The rack for two ultrasonic generators has four 30 mm square uprights, with outer faces 530 mm apart from left to right. A member is needed across the top of each pair, front and rear, resting on the uprights and flush with their faces; its open ends will be closed by push-in plugs whose heads are 2 mm thick, and a 530 mm long sheet lies on top. The generators stand on shelves lower down, so allow only 200 N at midspan for things put on the rack; the room is damp, and 40 are needed a year.

Plug heads add 2 mm at each end, so the tube is 530 − 4 = 526 mm long. With the plugs in, its ends line up with the uprights' outer faces and with the sheet above.

It runs over the uprights and, with the heads of its own plugs, covers their upper ends, which then need no plugs of their own. The tube alone stops 0.5 mm short of the uprights' outer walls, which are 1.5 mm thick. The heads lie over that slit, so it is left unwelded; a bead there would keep them from seating. The ends are sawn square, because a plug has to seat on them.

The section is 30 × 30 mm to match the uprights, with a 1.5 mm wall. Under 200 N in the middle of a 500 mm span the moment is 25 N m; with a section modulus of 1,480 mm³, the round corners counted, the stress is 17 MPa. A thicker wall would only add weight, and a thinner one is harder to weld without burning through.

Stainless 304 suits the damp room. There are no holes: its neighbours are welded to it, and the plugs push into its ends.

CAD program (build123d, mm):

```python
"""Stand top tube."""

from build123d import *

RACK_TUBE = (30, 30, 1.5)
SHEET = 2
RACK_SIZE = (530, 410)
CUT = Mode.SUBTRACT


def rounded(plane, width, height, radius, length, places=((0, 0),), mode=Mode.ADD):
    """Rectangles with round corners, extruded along the plane's normal."""
    with BuildSketch(plane) as section:
        with Locations(*places):
            RectangleRounded(width, height, radius)
    extrude(section.sketch, length, dir=plane.z_dir, mode=mode)


def box_section(plane, section, length, centre=(0, 0)):
    width, height, wall = section
    rounded(plane, width, height, wall + 1, length, [centre])
    rounded(plane, width - 2 * wall, height - 2 * wall, 1, length, [centre], CUT)


def beam(section, length, mitres=()):
    """Tube along X about the origin, lying on z = 0. Mitres (-1, 1: which end) shorten its +y side."""
    box_section(Plane.YZ.offset(-length / 2), section, length, (0, section[1] / 2))
    for end in mitres:
        split(bisect_by=Plane((end * (length - section[0]) / 2, 0, 0), z_dir=(end, 1, 0)), keep=Keep.BOTTOM)


section = RACK_TUBE
length = RACK_SIZE[0] - 2 * SHEET
mitres = ()

with BuildPart() as piece:
    beam(section, length, mitres)

result = piece.part
```
